A mains-powered laboratory centrifuge has an open rear for service, and this cover closes it. In mm: y from the machine's centre line, z above the bench.

- The cabinet's flat rear face spans y ±263.5, z 20 to 269. Its opening spans y ±245.5 and reaches up to z 251.
- M4 threads are at y ±120, z 259; y ±254, z 165; and y ±254, z 48.
- An 80 mm fan with a 76 mm bore moves air through the cover, centred at y 0, z 76.
- The fan's four screw heads, 9.1 across on a 71.5 square, stand 2 mm out from the rear face.
- Fingers must not reach the fan or live parts, and the cover must be earthed.
- It carries nothing but itself.
- 1,000 are needed a year.

Nothing hangs on this cover, so a flat sheet is enough: 1.5 mm DC01, laser-cut without a fold, about 1.5 kg. At 525 x 247 mm it overlaps the cabinet's opening by 17 mm at the sides and top, which covers the edge and leaves room for the screws. It is powder-coated except at the screw seats, where bare steel connects it to the earthed cabinet.

Nine slots form the fan's grille. They are 5 mm wide, too narrow for a finger, and 8 mm apart, so five eighths of the area in front of the blades is open. Seven are as long as the bore is wide, 76 mm. The top and bottom ones are only 56 mm, because longer ones would run into the holes for the fan's screws.

Those four holes are 11 mm across. The screw heads stand 2 mm out from the cabinet, more than the sheet's thickness, and would otherwise hold the cover off its seat.

The model, in build123d:

```python
"""Back panel. Service cover, drawn flat: x here is the brief's y, y is the brief's z, and z runs rearward from the cabinet's rear face"""

from build123d import *

HALF = 267.5
FLOOR = 20
DECK = 273
BACK_T = 1.5
VENT_L = 56
VENT_W = 5
BACK_SCREWS = [(side * y, z) for y, z in ((120, 259), (254, 165)) for side in (-1, 1)]
BASE_SCREWS = [(-254, 48), (254, 48)]
FAN_BORE = 76
FAN_Z = 76
FAN_HOLES = [p.position for p in GridLocations(71.5, 71.5, 2, 2)]  # 80 mm fan
FAN_SCREWS = [p + (0, FAN_Z) for p in FAN_HOLES]


def holes(points, d, depth=None, plane=Plane.XY):
    """Holes square to a plane: depth to each side of it, or right through."""
    with Locations(plane), Locations(*[tuple(p)[:2] for p in points]):
        Hole(d / 2, depth)


with BuildPart() as panel:
    with BuildSketch():
        with Locations((0, (FLOOR + DECK - 4) / 2)):
            RectangleRounded(2 * HALF - 10, DECK - FLOOR - 6, 4)
    extrude(amount=BACK_T)
    holes(BACK_SCREWS + BASE_SCREWS, 5)
    holes(FAN_SCREWS, 11)
    with BuildSketch():
        for row in range(-4, 5):
            with Locations((0, FAN_Z + 8 * row)):
                SlotOverall(FAN_BORE if abs(row) < 4 else VENT_L, VENT_W)
    extrude(amount=BACK_T, mode=Mode.SUBTRACT)

result = panel.part
```
